- This part sits on top of a robot's elbow housing and carries four insulators, on which the wire feeder's shelf stands.
- Origin: top of the housing's pads, above the elbow axis; x forward, y left, z up.
- Pads: centred on x = −40 and 90, each 26 × 72 mm, with M8 threads at y = ±24. Between them the housing lies about 4 mm lower.
- Insulators: 25 mm hexagons at x = −112 and 40, y = ±45, each with an M5 stud 5 mm long pointing down.
- On the left, a cover on the housing stands out to y = 119.
- Load: feeder and shelf, 8 kg, centred near x = −75; three times that in a hard stop, 240 N.
- Spatter and dust.
- 1,500 a year.

The two bolt patterns do not line up: the rear insulators stand 72 mm behind the rear pad's screws. A flat plate bridges that simply, laser cut from S235, bent once, tapped and powder coated.

It is 5 mm thick, which gives the insulators' 5 mm studs their full length of thread and keeps them from touching the housing. The rear pair takes about three quarters of the 240 N, so the plate bends with 180 N × 72 mm = 13 N m at the rear screws. Across the 204 mm width, less two 9 mm holes, that is about 17 MPa if the whole width shares it.

The plate is 255 mm long. On the left it runs on to y = 138 and ends in a lip, 38 mm high overall, which stiffens that long edge and stands 14 mm further out than the cover. The inner bend radius is 6 mm. Four 9 mm holes take the M8 screws.

The part in CadQuery (millimetres):

```python
"""Feeder saddle."""

import cadquery as cq


def corners(x0, x1, y0, y1):
    return [(x0, y0), (x1, y0), (x1, y1), (x0, y1)]


CLEAR = {3: 3.4, 4: 4.5, 5: 5.5, 6: 6.6, 8: 9, 10: 11}
ALONG = "YZ"  # sketches in (y, z); heights on it are x
TAPPED_SHEET = 5
SADDLE_SCREWS = corners(-40, 90, -24, 24)
BRACKET, BEND_R = TAPPED_SHEET, 6
SADDLE, SADDLE_LIP = (-130, 125, -66, 138), 38
INSULATORS = corners(-112, 40, -45, 45)


def angle_plate(near, far, lip, start, end, plane):
    """A plate on z = 0 with a lip bent down at its far edge."""
    inner = far - BRACKET
    return (
        cq.Workplane(plane)
        .workplane(offset=start)
        .moveTo(near, 0)
        .lineTo(inner - BEND_R, 0)
        .tangentArcPoint((inner, -BEND_R), relative=False)
        .lineTo(inner, BRACKET - lip)
        .lineTo(far, BRACKET - lip)
        .lineTo(far, -BEND_R)
        .tangentArcPoint((inner - BEND_R, BRACKET), relative=False)
        .lineTo(near, BRACKET)
        .close()
        .extrude(end - start)
    )


def make_feeder_saddle():
    top = cq.Workplane("XY", origin=(0, 0, BRACKET))
    return (
        angle_plate(*SADDLE[2:], SADDLE_LIP, *SADDLE[:2], ALONG)
        .copyWorkplane(top)
        .pushPoints(SADDLE_SCREWS)
        .hole(CLEAR[8])
        .copyWorkplane(top)
        .pushPoints(INSULATORS)
        .hole(5)
    )


result = make_feeder_saddle()
```
